Two coolant pumps plug into a cooling unit from the front, side by side at 140 mm pitch. We want the part that guides a pump on its way in; one goes below each pump and one above.

A pump is 100 wide, 164 high and 220 mm long, with edges rounded to 4 mm. It enters through an opening 101.4 x 165 mm in a 4 mm steel front plate. A steel bulkhead stands 221 mm behind that plate's rear face. Beside each opening, 70 mm from the pump's centre and 100 mm above the opening's lower edge, the plate holds an M8 nut, 18 mm across. The screw in it pulls the plate forward with up to 1 kN, and the plate should hardly bend. A hose of 15 mm runs between the two bays.

A pump drawer weighs 8 kg. Four guides a unit, 4,000 a year.

The guide has two tasks: it steers the pump, and it backs the front plate beside the nut. A channel does both. It is 2 mm DC01, laser cut, folded twice and welded to plate and bulkhead, so it is 221 mm long.

Inside, it is 101.4 mm wide, level with the opening, so the pump meets no step and has 0.7 mm of play on each side. The 2 mm inside radius clears the pump's rounded edges.

The sides are 80 mm high. The upper guide, turned over, then reaches down to 85 mm above the opening's lower edge and passes the nut at 100. Its side stands 17 mm from the nut's centre, which keeps the plate's free lever short; 1 kN in a section of 2 x 80 mm is only 6 MPa. Between two bays 34.6 mm stays free for the hose.

CAD program (CadQuery, mm):

```python
"""Pump guide. One lies under each pump and one, turned over, above it. Their sides back the front where the jack screws pull on it."""

import cadquery as cq

SKIN = 2
PUMP = (100, 164)
PUMP_L = 220
PUMP_PLAY = (1.4, 1)
GUIDE_H = 80
BULKHEAD_X = PUMP_L + 1

BAY_WIDTH = PUMP[0] + PUMP_PLAY[0]

y = BAY_WIDTH / 2 + SKIN
bay = (
    cq.Workplane("XY")
    .box(BULKHEAD_X, BAY_WIDTH, GUIDE_H, centered=(False, True, False))
    .edges("|X and <Z")
    .fillet(SKIN)
)

result = (
    cq.Workplane("XY", origin=(0, 0, -SKIN))
    .box(BULKHEAD_X, 2 * y, GUIDE_H + SKIN, centered=(False, True, False))
    .edges("|X and <Z")
    .fillet(2 * SKIN)
    .cut(bay)
)
```
